Keep dust and dropped chips out of the middle of a three-jaw gripper, where a greased wedge works in a 36 mm round pocket. The deck is flat and can be recessed to suit. Taking the deck as zero, the wedge rises to 2.3 mm below it and the jaws' inner ends pass 2.2 mm below it. Fingers sweep 1 mm above. M3 threads stand at radius 21.7, at 30°, 150° and 270°, between the jaws; the jaws' raised parts, at 90°, 210° and 330°, come in to radius 26. It carries no load, and comes off when the wedge is serviced. 600 a year.

Only 2.2 mm separates the jaws from the deck, so the cover is 2 mm sheet, let in flush, and clears them by 0.2 mm. Stainless 304 needs no paint; it is laser-cut, then drilled and countersunk.

A hexagon 50 mm across flats turns one flat to each jaw, 1 mm short of the jaw's raised part, and covers the 36 mm pocket with 7 mm to spare all round. The other three flats carry the screws. Their 5.8 mm countersinks keep the M3 heads out of the fingers' way and end 0.4 mm inside the edge. The corners are rounded to R8, so that a milling cutter can make the matching recess.

CAD program (FreeCAD, mm):

```python
"""Centre cover. Z = 0 is its underside, 2 mm below the deck; its top is flush with the deck."""

import math
import FreeCAD as App
import Part
from FreeCAD import Vector

M3 = 3
CLEAR_D = {M3: 3.2}
SIDE_ANGLES = (270, 30, 150)
CAP_R = 25
CAP_CORNER = 8
CAP_T = 2
CAP_SCREW_R = 21.7
CAP_SINK_D = 5.8


def polar(r, angle, z=0):
    """The point r along a direction."""
    a = math.radians(angle)
    return Vector(r * math.cos(a), r * math.sin(a), z)


corner_r = CAP_R / math.cos(math.radians(30))
outline = Part.makePolygon([polar(corner_r, 60 * (i % 6)) for i in range(7)])
cap = Part.Face(outline).extrude(Vector(0, 0, CAP_T))
corners = [e for e in cap.Edges if e.BoundBox.ZLength > CAP_T / 2]
cap = cap.makeFillet(CAP_CORNER, corners)

for a in SIDE_ANGLES:
    hole = Part.makeCylinder(CLEAR_D[M3] / 2, CAP_T + 2, polar(CAP_SCREW_R, a, -1))
    # 90 degree countersink: as deep as its radius
    sink = Part.makeCone(0, CAP_SINK_D / 2, CAP_SINK_D / 2,
                         polar(CAP_SCREW_R, a, CAP_T - CAP_SINK_D / 2))
    cap = cap.cut(hole).cut(sink)

result = cap
Part.show(result)
```
